The filling neck of a drone's pesticide tank needs a closure that a gloved hand can open and that does not leak when the liquid sloshes. Measured down from the neck's end face, the neck has a 92 mm bore and a single outside thread of 4 mm pitch, 107.8 mm over the crests and 104.4 mm at the core, between 8 and 18 mm; a sponge gasket of 107 × 95 × 3 mm seals when squeezed to 2 mm. A breather valve for an 8 mm hole in a 3 mm wall goes through the middle, with a strap eye 30 mm across under its head. The strap's other ring lies round the neck with its top 22 mm down, and the tank leaves a recess 122 mm across; 2,000 caps a year.

Polypropylene resists the chemicals and moulds cheaply. At 2,000 a year an unscrewing mould is hard to justify, so the cap is moulded with a plain 105 mm bore and the thread is cut afterwards. The cut runs out into a relief groove near the floor.

The bore clears the neck's core by 0.3 mm a side and the thread's root, 108.6 mm, clears the crests by 0.4 mm, so grit does not jam it. The skirt is 23 mm deep. With the gasket set, it ends 1 mm above the strap's ring.

The top is 3 mm thick to suit the valve, with a flat middle 34 mm across for the strap's eye. Round that it is slightly sunk and carries three ribs. Twelve broad lugs give wet gloves a hold and bring the cap to about 117 mm, inside the recess.

CAD program (CadQuery, mm):

```python
"""Filler cap."""

import math
import cadquery as cq

FILLER_D = 108
NECK_PITCH = 4
NECK_START = 18
CAP_H = 23
CAP_WALL = 3
VENT_D = 8
CAP_CREST, CAP_ROOT, CAP_GROOVE_TIP, CAP_RELIEF = -1.5, 0.3, 1.3, (2.5, 10.5)  # from a neck's radius, and from a cap's floor
FILLER_SET = 2


def coil(r0, w0, r1, w1, lead, z, turns):
    """Turns of a right-handed thread about Z that starts on +X at height z: w0 wide at radius r0, and w1 at r1."""
    one = (
        cq.Workplane("XZ")
        .polyline([(r0, -w0 / 2), (r1, -w1 / 2), (r1, w1 / 2), (r0, w0 / 2), (r0 - 0.15, 0)])
        .close()
        .sweep(cq.Wire.makeHelix(lead, lead / 2, r0), isFrenet=True)
        .val()
    )
    return [one.moved(cq.Location((0, 0, z + i * lead / 2), (0, 0, 1), 180 * i)) for i in range(int(2 * turns))]


GROOVE_ANGLE = 50


def cap_thread_start(gasket):
    """Where a cap's groove begins, outside its mouth, so that it bears under the neck's thread when the gasket is set."""
    return 0.2 - gasket - NECK_START - 2 * NECK_PITCH


def cap_thread(d, gasket):
    """What the lathe takes out of a cap whose floor lies at z = 0 and whose mouth looks down"""
    root, deep = d / 2 + CAP_ROOT, CAP_ROOT - CAP_CREST + 0.2
    tip_to_crest = 2 * deep * math.tan(math.radians(GROOVE_ANGLE / 2))
    grooves = coil(root - deep, CAP_GROOVE_TIP + tip_to_crest, root, CAP_GROOVE_TIP, NECK_PITCH, cap_thread_start(gasket), 5)
    relief = (
        cq.Workplane("XY")
        .workplane(offset=-CAP_RELIEF[1])
        .circle(root + 0.15)
        .extrude(CAP_RELIEF[1] - CAP_RELIEF[0])
    )
    return [*grooves, relief.val()]


def filler_cap_blank():
    r, bore = FILLER_D / 2, FILLER_D / 2 + CAP_CREST
    cap = (
        cq.Workplane("XZ")
        .polyline([(VENT_D / 2, 0), (bore, 0), (bore + 0.22, 1.5 - CAP_H), (bore + 1.7, -CAP_H), (r + 2.9, -CAP_H), (r + 2.5, CAP_WALL - 2), (r + 0.5, CAP_WALL), (r - 9, CAP_WALL),
                   (r - 10, CAP_WALL - 0.8), (18, CAP_WALL - 0.8), (17, CAP_WALL), (VENT_D / 2, CAP_WALL)])
        .close()
        .revolve(360, (0, 0, 0), (0, 1, 0))
    )
    grip = (
        cq.Workplane("XY")
        .workplane(offset=-CAP_H)
        .polyline([(r + 4.3, -6), (r + 4.3, 6), (r + 1, 9), (r + 1, -9)])
        .close()
        .extrude(CAP_H, taper=math.degrees(math.atan(0.4 / CAP_H)))
    )
    for i in range(12):
        cap = cap.union(grip.rotate((0, 0, 0), (0, 0, 1), 30 * i))
    rib_h = CAP_WALL - 0.1 - 1
    rib = (
        cq.Workplane("XY")
        .workplane(offset=1)
        .polyline([(r - 9, -1.2), (r - 9, 1.2), (16, 1.2), (16, -1.2)])
        .close()
        .extrude(rib_h, taper=math.degrees(math.atan(0.2 / rib_h)))
    )
    for i in range(3):
        cap = cap.union(rib.rotate((0, 0, 0), (0, 0, 1), 120 * i))
    return cap


cap = filler_cap_blank()
for cut in cap_thread(FILLER_D, FILLER_SET):
    cap = cap.cut(cut)

result = cap
```
